This part joins a landing leg to the underside of a drone's hub. The hub plate is level, 3 mm thick, and open to screws from above. The leg is a carbon tube, 28 mm outside and 24 inside, leaning 22.5 degrees from upright so that it runs down and outboard. The two legs of a side share a skid, and clamps on them carry that side's battery box and one end of the rack that holds the centre battery box and the load.

Datum: the point where the leg's axis meets the plate's underside. The leg's square-cut end lies 23.4 mm from there, measured down the axis.

In flight the leg hangs from the hub with up to 450 N; on landing it pushes up. A damaged leg must come out without disturbing the hub. It works outdoors on wet ground. Production is 240 a year.

Push and pull take separate paths. On landing the leg stands on the floor of a 28.15 mm bore, 44.6 mm deep. In flight an M5 cross bolt, 26.6 mm in from the leg's end, carries the pull: 450 / cos 22.5° = 487 N, or 487 / (2 x 5 x 2) = 24 MPa on the tube's walls. With the bolts out and the clamps lower down slack, a side's two legs and their skid draw out together. Before any bolt or clamp is loosened, the load and the side box's 8.8 kg pack come off, and hub, rack and side box are propped: nothing else holds that box, or that end of the rack. The props keep the skids at least 0.4 m off the ground, because the legs must slide 424 mm to leave the lowest clamps, which takes them 424 x cos 22.5° = 392 mm down.

It is milled from 7075. The top is a 40 mm square block, faced at 22.5 degrees to lie flat on the plate, with four M6 threads 11 mm deep. Their pattern is centred 3 mm outboard, because the block leans that way below the plate. Below, the body thins to a 36 mm round with flats 34 mm apart, which seat the bolt's head and nut.

The model, in build123d:

```python
"""Leg socket. Along the leg, from where its axis meets the hub. The leg stands on its floor and is held by a cross bolt, so it can be drawn out."""

import math
from build123d import *

ARM_HEIGHT = 1240
TUBE_PLAY = 0.15
LEAD_IN = 0.5
PITCH = {3: 0.5, 4: 0.7, 5: 0.8, 6: 1, 8: 1.25, 12: 0.75}
CLEAR = {3: 3.4, 4: 4.5, 5: 5.5, 6: 6.6}
PLATE_T, HUB_GAP = 3, 62
KEEL = -HUB_GAP / 2 - PLATE_T
SPLAY = 22.5
LEG_D = 28
LEG_L = 1250
SKID_SLEEVE_D = 35
TEE_TOP = 13
SKID_Z = SKID_SLEEVE_D / 2
COS = math.cos(math.radians(SPLAY))
LEG_TOP = (ARM_HEIGHT + KEEL - SKID_Z) / COS
SOCKET_W, SOCKET_D, SOCKET_FLATS, SOCKET_L, SOCKET_BOLT_V = 40, 36, 34, 68, -50
SOCKET_SCREWS = [(x, y) for x in (-8, 14) for y in (-13, 13)]
SOCKET_FLOOR = TEE_TOP + LEG_L - LEG_TOP


def blend(sketch, radius, *points):
    """Rounds the corners of a sketch that lie nearest to the points."""
    fillet([sketch.vertices().sort_by_distance((*p, 0))[0] for p in points], radius)


def outline(*corners):
    """A polygon; a corner (x, y, r) is rounded."""
    with BuildSketch() as sketch:
        Polygon(*[c[:2] for c in corners], align=None)
        for c in corners:
            if len(c) > 2:
                blend(sketch, c[2], c[:2])
    return sketch.sketch


def turned(*corners):
    """A half section (r, z) revolved about z."""
    with BuildPart() as part:
        with BuildSketch(Plane.XZ):
            add(outline(*corners))
        revolve(axis=Axis.Z)
    return part.part


def tapped(d, depth):
    """A blind thread down from z = 0, with its core hole and the drill's point."""
    core, floor = (d - PITCH[d]) / 2, -depth - 2 * PITCH[d]
    return turned((0, 0), (0, floor - core * math.tan(math.radians(20))), (core, floor), (core, -depth), (d / 2, -depth), (d / 2, 0))


def seat(d, depth, far=False):
    """A bore down from z = 0 with a lead-in; far: at its other end too."""
    r = d / 2
    end = [(r + LEAD_IN, -depth), (r, LEAD_IN - depth)] if far else [(r, -depth)]
    return turned((0, 0), (0, -depth), *end, (r, -LEAD_IN), (r + LEAD_IN, 0))


def facing(point, way):
    """The place at a point whose z axis runs that way."""
    return Plane(point, z_dir=way).location


UPRIGHT = Rot(0, SPLAY, 0)  # level and plumb, as a piece on a leg sees them

with BuildPart() as part:
    with BuildSketch(Plane.XY.offset(SOCKET_FLOOR)):
        RectangleRounded(SOCKET_W, SOCKET_W, 5)
    extrude(amount=SOCKET_W)
    with BuildSketch(Plane.XY.offset(SOCKET_FLOOR)):
        Circle(SOCKET_D / 2)
        Rectangle(SOCKET_FLATS, SOCKET_W, mode=Mode.INTERSECT)
    extrude(amount=-SOCKET_L - SOCKET_FLOOR)
    split(bisect_by=Plane(UPRIGHT), keep=Keep.BOTTOM)
    with Locations(facing((0, 0, -SOCKET_L), (0, 0, -1))):
        add(seat(LEG_D + TUBE_PLAY, SOCKET_L + SOCKET_FLOOR), mode=Mode.SUBTRACT)
    with Locations(facing((0, 0, SOCKET_BOLT_V), (1, 0, 0))):
        Hole(CLEAR[5] / 2)
    with Locations(*[UPRIGHT * Pos(x, y) for x, y in SOCKET_SCREWS]):
        add(tapped(6, 11), mode=Mode.SUBTRACT)

result = part.part
```
